- Two places on each of three lift screws: above and below a pair of ball bearings, on a 15 mm journal.
- Above: it fills the 8 mm between the bearings' inner ring and a sprocket hub 40 mm across, and passes a fixed cap with a 29 mm bore. The screw's whole load goes through it, 6 kN at worst.
- Below: it stands between the inner ring and an M15 × 1 locknut. The journal's thread stops 4 mm short of the bearings. The housing ends 5 mm below them, with a 28 mm bore, and the nut must stand at least 2 mm clear of it.
- The inner ring's end face is 21.4 mm across; the outer ring must not be touched.
- 3,000 a year, counting both places.

Only the upper length is fixed, at 8 mm. Below, anything from 7 mm up will do: 5 to pass the housing and 2 for the nut's clearance. Making both 8 mm gives one piece for both places. The nut then stands 3 mm clear, and the spacer covers the end of the thread, so the nut can tighten fully.

The outside is 21 mm, just within the inner ring's 21.4, so the spacer can't rub on the outer ring. It leaves 4 mm all round inside the cap. The bore is 15.1 mm, a free slide on the journal.

After the 0.3 mm chamfers the end faces run from 15.7 to 20.4 mm, or 133 mm². At 6 kN that is 45 MPa, so strength doesn't call for a better steel. At 3,000 a year, free-cutting bar that turns quickly is the sensible choice. Both ends are faced, because a spacer out of square would tilt the bearings. It is blackened against rust.

CAD program (build123d, mm):

```python
"""Screw spacer."""

from build123d import *

JOURNAL_D = 15
TOWER_TOP = 128
SPROCKET_L = 20
SPROCKET_TOP = 156
COARSE = {3: 0.5, 4: 0.7, 5: 0.8, 6: 1, 8: 1.25, 10: 1.5, 12: 1.75, 16: 2}
CLEAR = {3: 3.4, 4: 4.5, 5: 5.5, 6: 6.6, 8: 9, 10: 11, 12: 13.5}
ON = (Align.CENTER, Align.CENTER, Align.MIN)
SPROCKET_Z = SPROCKET_TOP - SPROCKET_L


def facing(point, way, x_dir=None):
    return Plane(point, x_dir=x_dir, z_dir=way).location


def drill(rows):
    """Cuts rows of holes in the part that is being built."""
    for kind, d, mouths, way, depth, _ in rows:
        with Locations([facing(mouth, way) for mouth in mouths]):
            Cylinder((CLEAR[d] if kind == "sunk" else d) / 2, depth, align=ON, mode=Mode.SUBTRACT)
            if kind == "sunk":
                Cone(1.12 * d, d / 2, 0.62 * d, align=ON, mode=Mode.SUBTRACT)
            if kind == "blind":
                core, floor = (d - COARSE[d]) / 2, depth + 3 * COARSE[d]
                Cylinder(core, floor, align=ON, mode=Mode.SUBTRACT)
                with Locations((0, 0, floor)):
                    Cone(core, 0, 0.6 * core, align=ON, mode=Mode.SUBTRACT)


def broken(profile):
    """A half section (radius, z), with each corner that has a third number chamfered by it."""
    points = []
    for before, corner, after in zip(profile[-1:] + profile, profile, profile[1:] + profile[:1]):
        here = Vector(*corner[:2])
        sides = (before, after) if len(corner) > 2 else ()
        points += [tuple(here + (Vector(*side[:2]) - here).normalized() * corner[2])[:2] for side in sides] or [corner]
    return points


def sleeve(bore, d, length, edge=0.3):
    return [(bore / 2, 0, edge), (d / 2, 0, edge), (d / 2, length, edge), (bore / 2, length, edge)]


SPACER_L = SPROCKET_Z - TOWER_TOP  # one above the bearings and one below, which covers the end of the thread
SPACER = sleeve(JOURNAL_D + 0.1, 21, SPACER_L)
profile = SPACER
holes = ()

with BuildPart() as piece:
    with BuildSketch(Plane.XZ):
        Polygon(*broken(profile), align=None)
    revolve(axis=Axis.Z)
    drill(holes)

result = piece.part
```
